This part is the left wall and the left half of the top of a hollow beam in a towed log splitter. A slide runs inside, and its 34 mm wide neck rises through a slot in the top.

Datum: x rearward from the front of the closing channel, y from the beam's middle, z from the anchor pin's axis.

- Anchor pin: 27 mm, at x 1,147.
- Slide's upper track: a flat facing down at z +48, y 27 to 42, x 38 to 1,040. Wall's inner face at y 50.
- Closing channel, 99 mm wide: M12 bolts at z −85, x 23, 88, 223, 423, 623, 823, 1,023 and 1,083.
- Log stops welded on top, faces at x 106 and 843; their braces span x −30 to 979.
- Cover: M8 bolt through the top at x 1,179, y 31.
- Load: 60 kN between front stop and pin, acting up to 156 mm above the pin's axis.
- Outdoors; greased track.
- 2,000 a year.

The wall and the track can be one plate with one bend, so no weld has to join them along the loaded top edge. I use 8 mm S355MC, laser-cut and bent. This cold-forming grade takes the 8 mm inside radius, which leaves the track flat out to y 42.

The wall is 154 mm high and the lip reaches in to y 19, 2 mm clear of the neck. This section has 1,440 mm² and 3.37 × 10⁶ mm⁴, with its centroid 67 mm below the top. The load acts 167 mm above that centroid, so the top fibre bears 60,000 × 167 × 67 / 3.37 × 10⁶ + 42 = about 240 MPa, against a yield of 355.

The plate is 1,230 mm long and starts at x −30, so the front brace stands on it for its full length. The pin's hole is 27.8 mm. The cover's 9 mm hole lies 6.5 mm from the bend and would be pulled oval, so it is drilled after bending. Paint is masked off the track.

CAD program (CadQuery, mm):

```python
"""Left beam side.

z = 0 is the beam's top, 56 mm above the anchor pin's axis; the left side lies at negative y.
BEAM_TOP, BOLT_Z and AXIS_Z are heights above the ground.
"""

import cadquery as cq

BEAM_L, BEAM_W, BEAM_H, BEAM_T, BEAM_TOP, BEAM_SLOT = 1200, 116, 154, 8, 631, 38
TAIL = 80  # the tail's lower corner is cut off at 45 degrees
BOLT_X, BOLT_Z = (23, 88, 223, 423, 623, 823, 1023, 1083), 490
ANCHOR_X = 1147
AXIS_Z = 575
ANCHOR_HOLE = 27.8
M8_HOLE = 9
M12_HOLE = 13
FRONT_X = 106
PLATE_T = 12
GUSSET_L = 116
OVERHANG = PLATE_T + GUSSET_L + BEAM_T - FRONT_X
COVER_FOOT_L = 42
COVER_BOLT_Y = 31
COVER_BOLT_X = BEAM_L - COVER_FOOT_L / 2


def half_channel(w, h, t, side):
    """What lies of a channel on one side of the slot, bent to an inside radius of t."""
    outer, inner, slot = side * w / 2, side * (w / 2 - t), side * BEAM_SLOT / 2
    middle = (BEAM_L - OVERHANG) / 2
    return (
        cq.Workplane("YZ", origin=(-OVERHANG, 0, 0))
        .polyline([(outer, -h), (outer, 0), (slot, 0), (slot, -t), (inner, -t), (inner, -h)])
        .close()
        .extrude(OVERHANG + BEAM_L)
        .edges(cq.selectors.NearestToPointSelector((middle, outer, 0)))
        .fillet(2 * t)
        .edges(cq.selectors.NearestToPointSelector((middle, inner, -t)))
        .fillet(t)
    )


side = -1

profile = (
    cq.Workplane("XZ")
    .polyline([(-OVERHANG, 0), (-OVERHANG, -BEAM_H), (BEAM_L - TAIL, -BEAM_H), (BEAM_L, TAIL - BEAM_H), (BEAM_L, 0)])
    .close()
    .extrude(BEAM_W)
)
for x, z, r in ((-OVERHANG, -BEAM_H, 10), (BEAM_L - TAIL, -BEAM_H, 20), (BEAM_L, TAIL - BEAM_H, 30)):
    profile = profile.edges(cq.selectors.NearestToPointSelector((x, -BEAM_W / 2, z))).fillet(r)

bolt_holes = (
    cq.Workplane("XZ")
    .pushPoints([(x, BOLT_Z - BEAM_TOP) for x in BOLT_X])
    .circle(M12_HOLE / 2)
    .extrude(BEAM_W)
)
anchor_hole = (
    cq.Workplane("XZ")
    .center(ANCHOR_X, AXIS_Z - BEAM_TOP)
    .circle(ANCHOR_HOLE / 2)
    .extrude(BEAM_W)
)
cover_hole = (
    cq.Workplane("XY")
    .center(COVER_BOLT_X, side * COVER_BOLT_Y)
    .circle(M8_HOLE / 2)
    .extrude(-BEAM_T)
)

result = (
    half_channel(BEAM_W, BEAM_H, BEAM_T, side)
    .intersect(profile)
    .cut(bolt_holes)
    .cut(anchor_hole)
    .cut(cover_hole)
)
```
